This wall closes the tail of a small quadcopter between two flat decks 25 mm apart, and lets out the air that has cooled four speed controllers. Measured from the middle of the decks' tail edge, their outline runs through points 0 mm forward and 36 to the side, 6 and 53, and 45 and 126, the same on both sides; two hexagonal standoffs, 5.5 mm across flats with a flat toward the tail, stand 6 mm forward and 30 to either side and carry the decks' load, and the rear arms' sockets begin just beyond the last points. At least 250 mm² must stay open, with no gap wider than 4 mm so that fingers stay out, and 30 are needed a year, for use in drizzle and dust.

The standoffs carry the decks, so this wall only has to keep its shape. It is sintered in PA12, standing upright, because 30 a year don't pay for a mould, and then painted.

The wall is 1.6 mm thick and follows the deck outline 1.5 mm inside the edge. Both ends run on along the outline to 51 mm forward of the tail, which leaves about 1 mm to each arm socket. Ended at 41 mm, the wall would leave a gap of about 13.5 mm, where 4 are allowed, and a finger would get in. The sockets are round, 26 mm across, so a small corner stays open beside each of them at either deck. The wall ends 12 mm to the side of the socket's axis, and the deck lies 12.5 mm from it, so a ball of 3.6 mm is the most that fits there: (12 - 1.8)² + (12.5 - 1.8)² is about (13 + 1.8)². The wall's height is 24.6 mm: the missing 0.4 mm makes sure that the decks clamp the standoffs and not the nylon.

Two round posts, 9 mm across, have hexagonal holes 6 mm across flats. They drop over the standoffs and so place the wall while its lower edge is glued to the deck.

Seven upright slots of 16 x 3 mm, 6 mm apart, sit between the posts. Together they open about 320 mm². The 3 mm bars between them run the full height of the slots, and 4.3 mm of wall stays above and below.

The part in CadQuery (millimetres):

```python
"""Tail bulkhead. Closes the tail between the decks, and lets the cooling air out.

The origin lies on top of the lower deck, 167 mm forward of the middle of the tail edge; x runs forward, y to the left, z up.
"""

import cadquery as cq

DECK_GAP = 25
DECK_HALF = [(157, 46), (112, 56), (84, 67), (59, 87), (28, 89), (-13, 92), (-55, 95), (-65, 123), (-103, 137), (-122, 126), (-161, 53), (-167, 36)]
TAIL_SPACER = (-161, 30)
PLAY = 0.5  # on the diameter of whatever fits a sintered piece
WALL = 1.6
SPACER_AF = 5.5
LEDGE = 1.5  # the decks stand this far over the walls
BODY_H = DECK_GAP - 0.4
TAIL_TO = -116  # about 1 mm short of the arm sockets, to keep fingers out


def both(*points):
    """Each point, and its mirror image on the right side."""
    return [(x, side * y) for x, y in points for side in (1, -1)]


def ring(half):
    """An anticlockwise outline from its left half, which runs from nose to tail."""
    return [(x, -y) for x, y in half[::-1]] + list(half)


def inset(corners, by):
    """An anticlockwise outline, moved inward."""
    moved = []
    for before, corner, after in zip(corners[-1:] + corners, corners, corners[1:] + corners[:1]):
        a = (cq.Vector(corner) - cq.Vector(before)).normalized()
        b = (cq.Vector(after) - cq.Vector(corner)).normalized()
        shift = cq.Vector(0, 0, 1).cross(a + b) * (by / (1 + a.dot(b)))
        moved.append((cq.Vector(corner) + shift).toTuple()[:2])
    return moved


def deck_body(ledge):
    return cq.Workplane("XY").polyline(inset(ring(DECK_HALF), ledge)).close().extrude(BODY_H)


# The room inside the walls, less the spacer bosses
bosses = cq.Workplane("XY").pushPoints(both(TAIL_SPACER)).circle(4.5).extrude(BODY_H)
room = deck_body(LEDGE + WALL).cut(bosses)

tail = (
    deck_body(LEDGE)
    .cut(room)
    .intersect(
        cq.Workplane("XY", origin=(TAIL_TO - 60, 0, 0))
        .box(60, 300, BODY_H, centered=(False, True, False))
    )
)

# Hexagonal spacer holes, with flats fore and aft
hexagons = (
    cq.Workplane("XY")
    .pushPoints(both(TAIL_SPACER))
    .polygon(6, SPACER_AF + PLAY, circumscribed=True)
    .extrude(BODY_H)
)
tail = tail.cut(hexagons)

# Air slots
slots = (
    cq.Workplane("YZ", origin=(TAIL_SPACER[0], 0, BODY_H / 2))
    .rarray(6, 1, 7, 1)
    .slot2D(16, 3, 90)
    .extrude(-10)
)
tail = tail.cut(slots)

result = tail
```
